On a model forklift, this upright plate holds the forks and should look like the barred guard behind a load. Heights z are from the table; y is from the centre plane.

- Two forks press in from the front at y = ±26.25. Each has a sprung tab 3 thick for a slot 14.5 high, centred at z = 39.5, and rests its rear edge on the plate below the tab.
- Two arms, 20 mm high, press in from behind at y = ±11.25, with tabs for the same slot size and height.
- All tabs are 3 mm deep.
- Load: 50 g shared by the forks, 31.5 mm ahead. Knock: 10 N rearward on one fork's tip, 34.4 mm below the slots' centre.
- A fork's tab is held by friction and may slip from about 12 N.
- The front wheels leave 72 mm of width.
- 20,000 a year, for dry indoor use.

The lower edge decides how hard a knock pulls on a fork's tab, because the fork pivots about it. The plate reaches down to z = 23, which is 16.5 mm below the slots' centre. The pull is then 10 × (34.4 − 16.5) / 16.5 = 10.8 N, just under the 12 N at which the tab may slip.

The forks and arms need four slots. Eight at an even pitch of 7.5 mm include those four places and make the bars of a load guard, with 4.5 mm of wood between neighbours.

The plate is 61 × 28 mm with 2 mm corners, laser-cut from 3 mm plywood, so the 3 mm tabs end flush with its far face. At 61 mm it stays clear of the wheels. Outside each fork slot 2.75 mm of wood remains, the thinnest place. The slots are plain, as the tabs bring the spring.

The part in build123d (millimetres):

```python
"""Backrest, drawn flat: x is the brief's y, y is the height z from the table, and the thickness runs rearward from the forks' face."""

from build123d import *

T = 3  # sheet thickness, and width of every slot; set to each batch of sheet as measured
LONG_TAB = 14.5
CORNER_R = 2
SLOT_PITCH, SLOT_Z = 7.5, 39.5  # the row of slots: its pitch, and the height of its centre from the table
BACKREST_SLOTS = 8
BACKREST_W, BACKREST_H, BACKREST_TOP_Z = 61, 28, 51

with BuildPart() as backrest:
    with BuildSketch():
        with Locations((0, BACKREST_TOP_Z - BACKREST_H / 2)):
            RectangleRounded(BACKREST_W, BACKREST_H, CORNER_R)
        with Locations((0, SLOT_Z)), GridLocations(SLOT_PITCH, 0, BACKREST_SLOTS, 1):
            Rectangle(T, LONG_TAB, mode=Mode.SUBTRACT)
    extrude(amount=T)

result = backrest.part
```
